Inside the 3 mm plastic rear skirt of a bench instrument, something must take the torque of two lid hinges, 2 Nm each, into two 12 mm posts. From the line through the post axes and its midpoint, in mm: the posts stand at ±252 with M6 threads in their tops; the hinges' M3 screws come through the skirt at ±136 and ±154, 4 above the post tops, and the skirt's inner face is 39.7 behind the line there and leans forward by 1 degree towards its top. A deck lies 9 above the post tops, and M6 screws come down through it and its 1 mm bosses into the posts. Side skins close in to 36 behind the line from ±200 outwards and curve forward from ±232 at an inner radius of 51, and a cover stands 18 behind the line within ±118; 500 a year, indoors.

Twist matters more than strength, since the lid's front edge is some 430 mm from the hinges. Over the 107 mm from hinge to post, 2 Nm twists even an 11 x 8 mm steel bar by about 0.15 degrees, or 1 mm at that edge. Aluminium would give three times as much.

So it is S235 plate, 8 thick, which fits under the deck and leaves 2.5 mm of steel above and below each M3 thread. The flat outline is cut in one pass, the holes are drilled in a jig, and zinc keeps rust off. The middle is a strip 15.7 wide against the skirt, deep enough for 7.5 mm of thread. Beyond ±197 it steps forward to clear the side skins by 3, or 2.5 where they curve, then runs out to a 6.6 hole over each post.

The part in CadQuery (millimetres):

```python
"""Cross member. Backs the plastic rear skirt, and leads the hinges' torque into the rear posts.

The origin is the instrument's middle at bench level, with x to the front and z up.
The line through the post axes lies at x = -170, and the post tops at z = 327.
"""

import math
import cadquery as cq

CORNER_X = 155
FEET = [(-170, y) for y in (-252, 252)]
PANEL_R = 54
PANEL_T = 3
FRONT = CORNER_X + PANEL_R
REAR_OPENING = 200
LID_Z = 344
SKIN_R = 57.5
DRAFT = 1
BAND_T = 3
POST_TOP, CROSS_T, CROSS_X = 327, 8, -194
HINGE_Y = (-145, 145)
HINGE_Z = 342
LEAF_HOLES = [(-9, 0), (9, 0)]
LEAF_ROWS = (-11, 12)
M6_HOLE = 6.6


def skin_r(z):
    return SKIN_R - (z - LID_Z) * math.tan(math.radians(DRAFT))


# The member, with its screw holes into the rear posts
rear, (x, y) = BAND_T - CORNER_X - skin_r(POST_TOP + CROSS_T), FEET[1]
clear, end = 3 + PANEL_T - FRONT, REAR_OPENING - 3
half = [(rear, end), (clear, end), (clear, y - 12), (x - 8, y + 11), (x + 11, y + 11), (x + 11, y - 8), (CROSS_X, end - 7)]
member = (
    cq.Workplane("XY", origin=(0, 0, POST_TOP))
    .polyline(half[::-1] + [(u, -v) for u, v in half])
    .close()
    .extrude(CROSS_T)
    .edges("|Z")
    .fillet(3)
    .faces(">Z")
    .workplane(origin=(0, 0, 0))
    .pushPoints(FEET)
    .hole(M6_HOLE)
)

# Tapped M3 holes for the lower row of the hinge leaves, square to the drafted skin
d, pitch, depth = 3, 0.5, 7.5
r, bottom = (d - pitch) / 2, -depth - 3 * pitch
tap = (
    cq.Workplane("XZ")
    .polyline([(0, 0), (d / 2, 0), (d / 2, -depth), (r, -depth), (r, bottom), (0, bottom - 0.6 * r)])
    .close()
    .revolve(360, (0, 0, 0), (0, 1, 0))
    .val()
)
draft = math.radians(DRAFT)
back_skin = cq.Plane(
    origin=(-CORNER_X - SKIN_R, 0, LID_Z),
    xDir=(0, -1, 0),
    normal=(-math.cos(draft), 0, math.sin(draft)),
)
leaf_z = HINGE_Z - LID_Z + LEAF_ROWS[0]
taps = (
    cq.Workplane(back_skin)
    .workplane(offset=-BAND_T)
    .pushPoints([(hinge + u, leaf_z + v) for hinge in HINGE_Y for u, v in LEAF_HOLES])
    .eachpoint(lambda loc: tap.moved(loc), True)
)

result = member.cut(taps)
```
